Both sides of a robot's wrist block have an open belt bay, and one cover has to suit either side. It keeps out carton dust and takes knocks from boxes.

The block's face is a slot shape: two half circles of 68 mm radius, 297 mm between centres. The bay inside it has a 57 mm radius. Datum: the middle of the face, x along it. M4 threads, 9 mm deep, stand at x = ±148.5 and ±49.5 with y = ±62.5, and at x = ±211, y = 0. A gasket, 0.8 mm thick when tightened, lies between.

Pulleys up to Ø42 stand 14 mm proud of the face, all on y = 0: at x = 148.5 on both sides, and at −41.5 or −141.5. The wrist reaches between cartons, so keep it slim and smooth. 800 a year.

Slimness comes from following the pulleys closely. Above the gasket they stand 13.2 mm high. The hollow is 16 mm deep, so they clear it by 2.8 mm, and with a 4 mm skin the cover is 20 mm high.

It has a 5 mm flange with the block's outline and a dome whose sides lean in by about 28°. Boxes slide off that slope, and the pattern draws easily from the sand. The screws are countersunk, and the dome's foot is set in to 57.5 mm radius so that their 9 mm heads just clear it. The shape is symmetrical both ways, and one pattern makes both covers.

At 800 a year a sand pattern pays where a die would not. A356 casts well in a 4 mm wall, and a cover needs no heat treatment. Only the flange is faced; the ten holes are drilled in a jig.

The part in build123d (millimetres):

```python
"""Wrist cover. Its origin is the middle of its underside, which lies on the gasket, 0.8 above the block's face; z points away from the block."""

import math
from dataclasses import dataclass
from build123d import *

FOREARM_LENGTH = 1077  # J3 to the wrist centre
PITCH = {3: 0.5, 4: 0.7, 5: 0.8, 6: 1, 8: 1.25, 10: 1.5}
CLEAR = {3: 3.4, 4: 4.5, 5: 5.5, 6: 6.6, 8: 9, 10: 11}


def facing(way, x=0, y=0, z=0):
    """A plane through (x, y, z) that looks along a principal direction."""
    normal = tuple((1 if way[0] == "+" else -1) * (axis == way[1]) for axis in "xyz")
    return Plane((x, y, z), x_dir=(0, 1, 0) if way[1] == "x" else (1, 0, 0), z_dir=normal)


@dataclass(frozen=True)
class Holes:
    """A pattern of holes that enter a face. kind: "plain", "tap" or "ream"."""

    face: Plane
    at: tuple
    d: float
    depth: float
    kind: str = "plain"
    through: float = 0  # a tapped hole that is drilled right through this much metal
    counterbore: tuple = ()  # diameter, depth
    countersink: float = 0
    fine: float = 0  # pitch, if not coarse

    @property
    def pitch(self):
        return self.fine or PITCH[self.d]

    @property
    def drilled(self):
        return self.through or self.depth + (math.ceil(3 * self.pitch) if self.kind == "tap" else 0)

    def places(self, lift=0):
        return [self.face.location * Pos(x, y, lift) for x, y in self.at]


COVER_WALL = 4
WRIST_R = 68
WRIST_REAR = 780
WRIST_RIM = 11
WRIST_COVER = (5, 20, 59, 51)  # flange thickness, height, dome radius at its foot and on top, before both are set in by 1.5
WRIST_SPAN = FOREARM_LENGTH - WRIST_REAR
WRIST_COVER_RADIUS = WRIST_R - WRIST_RIM / 2
WRIST_COVER_PATTERN = (*((x * WRIST_SPAN / 2, side * WRIST_COVER_RADIUS) for x in (-1, -1 / 3, 1 / 3, 1) for side in (-1, 1)),
                       *((side * (WRIST_SPAN / 2 + WRIST_COVER_RADIUS), 0) for side in (-1, 1)))


def figure(points, plane=Plane.XY, radius=0):
    with BuildSketch(plane) as sketch:
        Polygon(*points, align=None)
        if radius:
            fillet(sketch.vertices(), radius)
    return sketch.sketch


def turn(points, plane=Plane.XY, mode=Mode.ADD):
    """Revolves a (diameter, height) outline about the plane's normal."""
    section = figure([(d / 2, z) for d, z in points], Plane(plane.origin, x_dir=plane.x_dir, z_dir=-plane.y_dir))
    revolve(section, Axis(plane.origin, plane.z_dir), mode=mode)


def drill(*patterns):
    for holes in patterns:
        shape = [(0, 0), (holes.d, 0), (holes.d, -holes.depth)]
        if holes.drilled > holes.depth:
            shape += [(holes.d - holes.pitch, -holes.depth), (holes.d - holes.pitch, -holes.drilled)]
        if holes.counterbore:
            d, depth = holes.counterbore
            shape[1:2] = [(d, 0), (d, -depth), (holes.d, -depth)]
        if holes.countersink:
            shape[1:2] = [(holes.countersink, 0), (holes.d, (holes.d - holes.countersink) / 2)]
        with BuildPart() as tool:
            turn([*shape, (0, shape[-1][1])])
        with Locations(*holes.places()):
            add(tool.part, mode=Mode.SUBTRACT)


def stadium(plane, radius, span=WRIST_SPAN):
    with BuildSketch(plane) as sketch:
        SlotCenterToCenter(span, 2 * radius)
    return sketch.sketch


WRIST_COVER_HOLES = Holes(facing("+z", z=WRIST_COVER[0]), WRIST_COVER_PATTERN, CLEAR[4], WRIST_COVER[0], countersink=9)


def wrist_dome(wall, below=0):
    flange, height, foot, top = WRIST_COVER
    slope, inset = (foot - top) / (height - flange), wall * 1.2
    with BuildPart() as dome:
        loft([stadium(Plane.XY.offset(z), foot - 1.5 - inset - slope * (z - flange)) for z in (-below if wall else flange, height - wall)])
        fillet(dome.edges().group_by(Axis.Z)[-1], 3)
    return dome.part


with BuildPart() as cover:
    extrude(stadium(Plane.XY, WRIST_R), WRIST_COVER[0])
    add(wrist_dome(0))
    add(wrist_dome(COVER_WALL), mode=Mode.SUBTRACT)
    drill(WRIST_COVER_HOLES)

result = cover.part
```
